Inside a servo motor's rear cover, 400 V class leads lie in loops round and above a small signal board. This part keeps them off it.

- Datum: the board's top face and centre. The board is 44 mm across.
- Three stands under it have M2.5 threads, and the board has matching holes, at radius 17.6 mm and at 30°, 150° and 270°.
- Two plug headers, 6 mm high, stand side by side, centred 13 mm from the middle toward 90°. Together they reach from -8.5 to 8.8 mm across. With the plugs' latches they reach from 10 to 17.2 mm out, and the latches need about 0.6 mm more to swing.
- Other components are up to 4 mm high.
- Leads pass at 25 mm radius and 11 mm height.
- About 120 °C. 10,000 a year.
- Plugs must go in with the part in place.

A shallow lid does this: 44 mm across like the board, 6 mm high, with 1.5 mm walls. Inside it leaves 4.5 mm, enough for the components, and outside it stays clear of the leads.

The headers are taller than that inner height, so the roof has a window of 20 x 10.4 mm over them. It reaches 18.2 mm out and leaves 1 mm beyond the latches for their swing. One window for both plugs is simpler to mould than two with a thin bar between.

Three posts run from the roof down to the board at the stands. Screws through their 2.7 mm holes clamp cap, board and stand together, so the cap needs no fastening of its own and the roof is not bent. The posts merge with the rim.

PPS-GF40 insulates and keeps its shape at 120 °C. Walls and window are drafted along one pull, and the mould halves shut on each other in the window, so there is no slide.

The model, in build123d:

```python
"""Encoder cap."""

from math import cos, radians, sin, tan
from build123d import *

CLEAR = {2.5: 2.7, 3: 3.4, 4: 4.5}
CORE_DRAFT = 3
STAND_R = 17.6
STAND_START = 30
ENCODER_D = 44
CAP_H, CAP_WALL, CAP_POST_D, CAP_WINDOW = 6, 1.5, 5.6, (20, 10.4)
DATA_XY = (4.8, 13)


def turned(x, y, angle):
    a = radians(angle)
    return x * cos(a) - y * sin(a), x * sin(a) + y * cos(a)


def slope(length, angle):
    return length * tan(radians(angle))


STANDS = [turned(STAND_R, 0, STAND_START + 120 * k) for k in range(3)]


def outline(corners, plane=Plane.XY):
    """A face through corners (x, y) or (x, y, radius)."""
    area = sum(a[0] * b[1] - a[1] * b[0] for a, b in zip(corners, corners[1:] + corners[:1]))
    with BuildSketch(plane) as sketch:
        Polygon(*[c[:2] for c in (corners if area > 0 else corners[::-1])], align=None)
        for x, y, radius in (c for c in corners if len(c) == 3):
            fillet(sketch.vertices().sort_by_distance((x, y, 0))[0], radius)
    return sketch.sketch


# Keeps the power leads off the encoder board
rim, roof = ENCODER_D / 2, CAP_H - CAP_WALL
with BuildPart() as cap:
    revolve(outline([(rim - CAP_WALL, 0), (rim, 0), (rim - slope(CAP_H, 1), CAP_H, 1.5), (0, CAP_H), (0, roof),
                     (rim - CAP_WALL - slope(roof, 1), roof, 0.5)], Plane.XZ), Axis.Z)
    with BuildSketch():
        with PolarLocations(STAND_R + 0.5, len(STANDS), STAND_START):
            SlotOverall(CAP_POST_D + 1, CAP_POST_D)
    extrude(amount=roof + 0.5, taper=-1)
    with Locations(*STANDS):
        Hole(CLEAR[2.5] / 2)
    with BuildSketch(Plane.XY.offset(roof - 0.1)):
        with Locations((0, DATA_XY[1])):
            RectangleRounded(*CAP_WINDOW, 2)
    extrude(amount=2 * CAP_WALL, taper=-CORE_DRAFT, mode=Mode.SUBTRACT)

result = cap.part
```
